A robot's turret turns on the base and carries the shoulder drive at right angles. From the base's top (z = 0, Ø150) and the vertical axis, the base drive inside is up to Ø140 below z = 89; there its flange has a Ø109.88 pilot and twelve M6 threads on Ø121 from 15°. Above, it stays within Ø110, under a Ø124 circuit board. The shoulder drive's face stands 87 mm from the axis, centred at z = 103, with a Ø109.88 × 3 pilot, twelve M6 screws on Ø126 from 16.5° and a Ø5 dowel at 1.5°, measured from the upward line. A Ø145 × 4 lip seal runs near the base. At z = 183 a cap with a Ø129.8 skirt and 2 mm O-ring closes the top, under a rim with four M3 on Ø141 from 45°. Base and shoulder housing each have a notch for a 2 mm pin that sets mid-range; the turret's own notches lie opposite its port at the bottom edge, and at the top of the port's face. Each axis peaks at 459 N·m. Service is IP54; 1,500 a year.

The shell is hollow both ways, with a ledge inside that the drive is screwed to. Above the ledge the room is Ø139 but its mouth only Ø132, so a steel core could not come out. I cast it in A356 in a metal die round a sand core, then bore and mill the seats and powder coat it.

The ledge, 8 mm thick at z = 89 to 97, has a Ø110 bore for the drive's pilot. Its screws go in from the cap end, so none shows. Friction asks 459 / (0.0605 × 12 × 0.15) = 4.2 kN of each M6, and 4.0 kN at the shoulder's face, where a 12 mm ring holds the threads. Each axis also tilts the other's joint, which adds up to 4 × 459 / (12 × 0.121) = 1.3 kN.

Cast walls are 5.5 mm in the barrel and thicken to 8.5 mm in the port. Below the ledge the barrel is bored to Ø142, which clears the Ø140 drive by 1 mm all round. The bottom stops 0.8 mm above the base. A 9 mm fillet blends barrel and port.

The part in build123d (millimetres):

```python
"""Turret housing."""

from dataclasses import dataclass
from functools import cache
from math import cos, hypot, radians, sin
from build123d import *

LEAD = 0.5
SEAM = 0.8  # running gap between two links
EDGE = 0.4  # chamfer on the cut edges that a hand meets
ZERO_MARK = (2, 3.5, 0.6)  # the notch on each side of a seam: diameter, length, depth
PITCH = {2: 0.4, 2.5: 0.45, 3: 0.5, 4: 0.7, 5: 0.8, 6: 1, 8: 1.25, 12: 1, 20: 1.5}  # ISO 261; M12 and M20 fine
CLEAR = {2: 2.4, 2.5: 2.9, 3: 3.4, 4: 4.5, 5: 5.5, 6: 6.6, 8: 9}  # ISO 273
JOINT_SIZES = dict(
    name=("Large", "Elbow", "Wrist"),
    shell=(150, 112, 88),
    to_port=(103, 86, 57),  # output face to the port's axis
    to_cap=(84, 64, 58),  # port's axis to the top of the cap
    port=(87, 66, 57),  # joint axis to the port's face
    port_root=(143, 106, 84),  # the port's diameter at the joint axis
    blend=(9, 7, 11),
    cap=(130, 95, 76),
    rim_circle=(141, 105, 82),
    rim_screw=((3, 8), (2.5, 6), (2, 6)),  # screws and dowels: size, length
    rim_edge=(1.2, 0.8, 0.7),
    cap_play=(1.1, 0.9, 0.5),
    # Inside of the housing
    wall=(5.5, 4.5, 3.5),
    bore=(142, 106, 83.5),
    mouth=(132, 98, 76),
    mouth_ring=(11, 9, 6),
    port_ring=(12, 10, 8),
    ledge=(8, 6, 5),
    ledge_circle=(121, 90, 70),
    ledge_screw=((6, 20), (4, 14), (3, 12)),
    count=(12, 12, 8),  # screws in the ledge, and in the output flange
    # Output flange and cable tube
    flange=(10, 6, 5),
    pilot=((110, 3), (84, 2.5), (68, 2)),  # diameter, depth
    pilot_play=(0.12, 0.1, 0.06),
    output_circle=(126, 95, 76),
    output_screw=((6, 20), (4, 14), (3, 12)),
    dowel=((5, 16), (4, 12), (3, 10)),
    gap_seal=((140, 145, 4), (104, 108, 3), (82, 85, 2.5)),  # track, outside, width
    cord=(2, 1.5, 1.5),  # of the O-ring under the cap
    tube=((20, 24), (16, 19), (12, 14)),  # bore, outside
    tube_seal=((26.5, 2), (21.5, 2), (16, 1.5)),  # outside, width
    # Crossed roller bearing
    cross=((26, 138, 22.5), (20, 85, 18.5), (16, 70, 16.5)),  # bore, outside, width
    rollers=(98, 61, 49),  # their pitch circle; the bearings bear tilting moments of 590, 156 and 91 N m
    nose=(80, 60, 48),
    hub_circle=(62, 46, 36),
    hub_screw=((8, 25), (6, 16), (5, 12)),
    # Strain wave gear
    gear=("size 32", "size 25", "size 20 short cup"),
    ratio=(120, 100, 100),
    cup=((82, 42), (62, 34), (50, 14)),  # this and the next pairs: diameter, length
    spline=((110, 14), (85, 10), (70, 6)),
    spigot=(90, 67, 55),
    case=((86, 112), (67, 85), (55, 70)),  # bore at the bearing, outside
    boss=((54, 4), (42, 3), (33, 2.5)),
    clamp_ring=(2, 1.5, 1.5),
    cup_circle=(40, 30, 24),
    cup_screw=((8, 16), (6, 12), (4, 10)),
    stack_circle=(100, 75, 62),
    stack_screw=((5, 45), (4, 50), (3, 30)),
    wave=((14, 3.2), (11, 3.2), (5, 1.7)),  # width, web
    wave_circle=(33, 28, 20.5),
    wave_screw=((3, 10), (3, 10), (2.5, 6)),
    # Motor, brake, encoders and board
    body=(110, 82, 63),
    lugs=((134, 1.5), (103, 1), (80, 11)),  # over the lugs, half the arc between them
    stator=((56, 94, 30, 5), (42, 70, 23, 4), (30, 50, 14, 3)),  # bore, outside, stack, end turns
    shaft=((44, 38, 34.8, 31, 30), (38, 30, 24.8, 23, 22),
           (27, 22, 19.8, 18, 17)),  # collar, rotor seat, brake seat, its flats, encoder seat
    front=(("6808", 40, 52, 7), ("6707", 35, 44, 5), ("6705", 25, 32, 4)),
    rear=(("6707", 35, 44, 5), ("6705", 25, 32, 4), ("6704", 20, 27, 4)),
    steady=(("6705", 25, 32, 4), ("6704", 20, 27, 4), ("6702", 15, 21, 4)),  # carries the cable tube beside its encoder ring
    retainer=((33.9, 40, 0.8), (24.2, 28.5, 0.5), (19.3, 23.2, 0.5)),  # groove, outside, thickness
    wave_washer=((46, 0.4, 5), (39, 0.3, 5), (28, 0.25, 4)),  # bore, thickness, waves: preloads of 80, 45 and 23 N
    lip_seal=((52, 5), (42, 4), (32, 4)),
    plate=(8, 5, 5.5),
    post_circle=(102, 76, 56.5),
    plate_screw=((3, 14), (3, 10), (3, 10)),
    carrier_screw=((3, 40), (3, 30), (3, 30)),
    brake=((84, 16), (64, 12), (50, 11)),
    brake_circle=(74, 56, 44),
    brake_screw=((4, 20), (3, 16), (2.5, 16)),
    rings=((56, 40), (46, 34), (38, 28)),  # encoder rings of motor and output
    shim=(42, 30, 24),  # DIN 988: outside
    board=((124, 22), (94, 18), (74, 15)),  # outside, cable hole
    power_plug=(("XT60", 14, 11), ("XT30", 10, 9), ("XT30", 10, 6)),  # kind, length, bend behind it
    motor_plug=("MR60", "MR30", "MR30"),
    motor_wire=("AWG14", "AWG16", "AWG22"),
    bridge=((-24.5, 26), (-19.5, 15), (-15, 13)),  # middle of the six power transistors
    gap_pad=((12, 36), (8, 36), (6, 24)),
    encoder_row=(-2, -8, -2),  # y of the encoders' socket
    lead_lengths=((75, 60, 45), (55, 50, 40), (50, 50, 34)),  # motor, brake, encoders
    side_tails=((35, 54), (29, 45), (26, 44)),  # from the tie to the power plug and to the bus plug
    centre_tails=((33, 30), (29, 29), (22, 26)),
    # Ratings, with gears that pass 75% of the motor's torque, less the drag of seals and bearings
    motor=((3.7, 17.5), (1.85, 11), (0.5, 3)),  # N m, A; at full speed each winding induces 44 V or less
    trunk_amps=(10.5, 5, 4),  # lasting current that passes on to the next joint
    trunk_fuse=(None, 6.3, 5),  # A, slow; after a Large joint the wire still bears the breaker's current
    holds=(4.5, 2, 0.5),  # N m of the brake
    # The lasting torque is the lesser of what the motor gives (315, 132 and 34 N m) and the gear bears as a mean (281, 140 and 34).
    torque=((281, 459), (132, 200), (34, 57)),  # N m at the joint, lasting and peak
    speed=(120, 180, 180),  # degrees a second
)
RIM, RIM_COUNT = 4, 4
MOUTH_LEAD = 0.5
NOSE, SPIGOT, WAVE_PILOT, RUNNING = 1, 1.5, 0.8, 0.5  # pilot depths, and the gap to what turns
HUB_SEAL_LAND = 2
SHOULDER = 0.8
WAVE_WASHER_FITTED = 1
PCB = 1.6
SPACER = 3
RING_HEIGHT = 5
AIR_GAP = 0.5
READ_HEAD = 0.7
SHIM = 0.5  # under the motor's ring; chosen for each drive from 0 to 1 in steps of 0.1, to give the air gap
DECK = 3
CARRIER_PILOT = 1
TUBE_BOSS = 5
TURRET_PORT_TURN = 1.5
WRIST_PORT_TURN = 11.25


class JointSize:
    """One column of JOINT_SIZES, and the heights that follow from stacking its parts."""

    def __init__(self, column):
        vars(self).update({key: sizes[column] for key, sizes in JOINT_SIZES.items()})
        self.end_z = self.to_port + self.to_cap - RIM
        self.cross_z = self.flange - NOSE
        self.gear_z = self.cross_z + self.cross[2]
        self.motor_z = self.gear_z + self.cup[1]
        self.spline_z = self.motor_z - self.spline[1]
        self.shaft_z = self.motor_z - RUNNING - WAVE_PILOT
        self.seal_z = self.motor_z + SPIGOT + 0.2
        self.front_z = self.seal_z + self.lip_seal[1] + SHOULDER + WAVE_WASHER_FITTED
        self.floor_z = self.front_z + self.front[3]
        self.stack_z = self.floor_z + RUNNING + self.stator[3]
        self.rear_z = self.stack_z + self.stator[2] + self.stator[3] + RUNNING
        self.plate_z = self.rear_z + SPIGOT
        self.brake_z = self.rear_z + self.plate
        self.locating_z = self.brake_z - self.rear[3]
        self.post_z = self.brake_z - CARRIER_PILOT
        self.flats_z = self.brake_z + 1.5
        self.shim_z = self.brake_z + self.brake[1] + RUNNING
        self.ring_z = self.shim_z + SHIM
        self.reader_z = self.ring_z + RING_HEIGHT + AIR_GAP + READ_HEAD
        self.deck_z = self.reader_z + PCB + DECK
        self.steady_z = self.deck_z - SHOULDER - self.steady[3]
        self.board_z = self.deck_z + SPACER
        self.tube_z = -self.pilot[1] - TUBE_BOSS
        self.shaft_bore = self.tube[1] + 1
        self.hub_seal = self.cross[0] + 2 * HUB_SEAL_LAND
        self.flanged = self.cross[1] > self.case[1]  # a bearing larger than the gear has its own circle of screws
        self.carrier_bore = self.brake[0] + 0.8
        self.slim = self.body - 0.6  # what passes through the housing's ledge


LARGE, ELBOW, WRIST = SIZES = [JointSize(column) for column in range(3)]
OVERRUN = 15
LEDGE_STOCK = 1.5
ARM_PILOTS, ARM_CIRCLES = (120, 72), (136, 84)  # at the shoulder and at the elbow
DOWN = (Align.CENTER, Align.CENTER, Align.MAX)


def polar(radius, angle):
    return radius * cos(radians(angle)), radius * sin(radians(angle))


def circle(diameter, count, first=None):
    """Places evenly spaced on a circle, half a step from +x unless the first angle is given."""
    return [polar(diameter / 2, (180 / count if first is None else first) + k * 360 / count) for k in range(count)]


def half_section(*corners):
    """Points (radius, z) of a turned piece from corners (diameter, z) or (diameter, z, chamfer)."""
    points = []
    for k, (d, z, *edge) in enumerate(corners):
        if not edge:
            points.append((d / 2, z))
            continue
        for other in (corners[k - 1], corners[(k + 1) % len(corners)]):
            share = edge[0] / hypot((other[0] - d) / 2, other[1] - z)
            points.append((d / 2 + share * (other[0] - d) / 2, z + share * (other[1] - z)))
    return points


def turn(points, mode=Mode.ADD, about=Plane.XY):
    """Revolves a half section about a plane's z axis, in the part that is being built."""
    with BuildSketch(Plane(about.origin, -about.x_dir, about.y_dir)) as half:
        Polygon(*points, align=None)
    revolve(half.sketch, Axis(about.origin, about.z_dir), mode=mode)


def ring(bore, outside, low, high):
    return half_section((bore, low), (outside, low), (outside, high), (bore, high))


def above(z):
    return Plane.XY.offset(z)


def below(z):
    return Plane((0, 0, z), (1, 0, 0), (0, 0, -1))


def break_edge(face, diameter):
    """Chamfers the rim of a round face, in the part that is being built."""
    turn(half_section((diameter - 2 * EDGE, 0), (diameter + 2 * EDGE, 0), (diameter + 2 * EDGE, -2 * EDGE)), Mode.SUBTRACT, face)


@dataclass
class Holes:
    """Like holes that go into a face. A tapped hole has its thread's diameter and depth."""

    name: str
    face: Plane
    at: list
    d: float
    depth: float
    kind: str = "plain"  # or tapped, reamed, flat
    through: bool = True
    head: tuple = None  # counterbore: diameter, depth

    @property
    def drilled(self):
        """Diameter and depth of the drilled hole."""
        if self.kind == "tapped":
            return round((self.d - PITCH[self.d]) * 20) / 20, self.depth + 3 * PITCH[self.d] * (not self.through)
        if self.kind == "reamed":
            return self.d - 0.2, self.depth + (not self.through)
        return self.d, self.depth

    def seats(self, lift=0):
        """Where the heads of the screws bear."""
        return [Location(self.face) * Pos(x, y, lift - (self.head[1] if self.head else 0)) for x, y in self.at]

    def threads(self):
        return [{"male": False, "d": self.d, "pitch": PITCH[self.d], "from": list(seat.position),
                 "to": list((seat * Pos(0, 0, -self.depth)).position)} for seat in self.seats()]


def drill(*patterns):
    """Cuts patterns of holes in the part that is being built."""
    for holes in patterns:
        with Locations(*[Location(holes.face) * Pos(x, y) for x, y in holes.at]):
            Cylinder(holes.d / 2, holes.depth, align=DOWN, mode=Mode.SUBTRACT)
            if holes.drilled[1] > holes.depth:
                Cylinder(holes.drilled[0] / 2, holes.drilled[1], align=DOWN, mode=Mode.SUBTRACT)
            if holes.head:
                Cylinder(holes.head[0] / 2, holes.head[1], align=DOWN, mode=Mode.SUBTRACT)


def seat_holes(j, face, depth):
    """Threads and dowel hole of the face that a joint's output flange is bolted to."""
    return [
        Holes("output screws", face, circle(j.output_circle, j.count), j.output_screw[0], depth, "tapped"),
        Holes("dowel", face, [(j.output_circle / 2, 0)], j.dowel[0], j.dowel[1] / 2 + 0.5, "reamed", False),
    ]


def port_face(j):
    return Plane((j.port, 0, j.to_port), (0, 0, 1), (1, 0, 0))


def port_seat(j):
    return Plane(Location(port_face(j)) * Rot(0, 0, WRIST_PORT_TURN if j is WRIST else TURRET_PORT_TURN))


def rim_places(j):
    return circle(j.rim_circle, RIM_COUNT)


def housing_holes(j):
    return [
        Holes("ledge screws", above(j.floor_z + j.ledge), circle(j.ledge_circle, j.count), CLEAR[j.ledge_screw[0]], j.ledge),
        Holes("rim screws", above(j.end_z), rim_places(j), j.rim_screw[0], j.rim_screw[1] - 1, "tapped", False),
    ]


def zero_mark(face, diameter, angles=(0,)):
    """At mid-range a 2 mm pin lies in the notches on both sides of a seam. The drive then stores its encoders' readings as zero,
    so their rings may be fitted at any angle."""
    across, length, depth = ZERO_MARK
    return Holes("zero mark", face, [polar((diameter + across) / 2 - depth, angle) for angle in angles], across, length, "flat", False)


def housing_marks(name):
    j, (seam, port) = HOUSINGS[name][0], MARK_ANGLES[name]
    return zero_mark(below(SEAM), j.shell, seam), zero_mark(port_face(j), j.shell, port)


MARK_ANGLES = {"Turret housing": ([180], [0]), "Shoulder housing": ([0], [-90]), "Elbow housing": ([180], [0]),
               "Wrist housing": ([0, 180], [0])}
HOUSINGS = {
    "Turret housing": (LARGE, LARGE.pilot[0], seat_holes(LARGE, port_seat(LARGE), LARGE.port_ring)),
    "Shoulder housing": (LARGE, ARM_PILOTS[0], [
        Holes("arm screws", port_face(LARGE), circle(ARM_CIRCLES[0], 12), 6, 13.5, "tapped", False),
        Holes("dowel", port_face(LARGE), [(0, ARM_CIRCLES[0] / 2)], 4, 6, "reamed", False)]),
    "Elbow housing": (ELBOW, ARM_PILOTS[1], [
        Holes("arm screws", port_face(ELBOW), circle(ARM_CIRCLES[1], 12), 5, ELBOW.port_ring, "tapped"),
        Holes("dowel", port_face(ELBOW), [(ARM_CIRCLES[1] / 2, 0)], 4, ELBOW.port_ring, "reamed")]),
    "Wrist housing": (WRIST, WRIST.pilot[0], seat_holes(WRIST, port_seat(WRIST), WRIST.port_ring)),
}


@cache
def housing_skin(j):
    """Barrel and side port with their blend, each running on past its face."""
    flare = (j.shell - j.port_root) / j.port
    with BuildPart() as skin:
        turn(ring(0, j.shell, -OVERRUN, j.end_z + OVERRUN))
        turn(half_section((0, -j.port), (j.port_root, -j.port), (j.shell + flare * OVERRUN, OVERRUN), (0, OVERRUN)),
             about=port_face(j))
        fillet(skin.edges().filter_by(GeomType.BSPLINE), j.blend)
    return skin.part


@cache
def housing_room(j, port_bore):
    """The cored hollow of barrel and port, crossed by the ledge that carries the drive."""
    inside, neck = j.shell - 2 * j.wall, j.port_root - 2 * j.wall
    haunch = (neck - port_bore) * (port_bore > j.pilot[0])  # backs the blind threads of a narrow port ring
    with BuildPart() as room:
        turn(half_section((0, -OVERRUN), (inside, -OVERRUN), (inside, j.end_z - j.mouth_ring, 2), (0, j.end_z - j.mouth_ring)))
        turn(half_section((0, -j.port), (neck, -j.port), (neck, -j.port_ring - haunch), (port_bore - 3, -j.port_ring),
                          (0, -j.port_ring)), about=port_face(j))
        low, high = j.floor_z - LEDGE_STOCK, j.floor_z + j.ledge + LEDGE_STOCK
        turn(half_section((j.body - 3, low), (inside - 2, low), (inside + 1, low - 1.5), (inside + 1, high + 2), (inside - 3, high),
                          (j.body - 3, high)), Mode.SUBTRACT)
    return room.part


def cap_rebate(j):
    """Bore and depth of the cap seal's seat in the mouth, and the cap's skirt, which squeezes the seal by 20%."""
    bore = j.mouth + 1
    return bore, 1.3 * j.cord, bore - 1.6 * j.cord


def housing_bore(j):
    """What is bored along the joint's axis: the gap seal's seat, ledge and mouth."""
    top, (rebate, depth, _), (_, seat, width) = j.floor_z + j.ledge, cap_rebate(j), j.gap_seal
    return half_section((0, SEAM), (seat + 0.6, SEAM), (seat, SEAM + LEAD), (seat, SEAM + width), (j.bore, SEAM + width),
                        (j.bore, j.floor_z),
                        (j.body, j.floor_z, LEAD), (j.body, top), (j.mouth, top),
                        (j.mouth, j.end_z - depth), (rebate, j.end_z - depth), (rebate, j.end_z - MOUTH_LEAD),
                        (rebate + 0.4 * j.cord, j.end_z), (0, j.end_z))


def pilot_bore(bore, depth):
    return half_section((0, 0), (bore + 2 * LEAD, 0), (bore, -LEAD), (bore, -depth), (0, -depth))


name = "Turret housing"

j, bore, port_holes = HOUSINGS[name]
with BuildPart() as piece:
    add(housing_skin(j))
    for face in (below(SEAM), above(j.end_z), port_face(j)):
        split(bisect_by=face, keep=Keep.BOTTOM)
    add(housing_room(j, bore), mode=Mode.SUBTRACT)
    turn(housing_bore(j), Mode.SUBTRACT)
    turn(pilot_bore(bore, j.port_ring + 4), Mode.SUBTRACT, port_face(j))
    for face in (below(SEAM), port_face(j)):
        break_edge(face, j.shell)
    drill(*housing_holes(j), *port_holes, *housing_marks(name))

result = piece.part
```
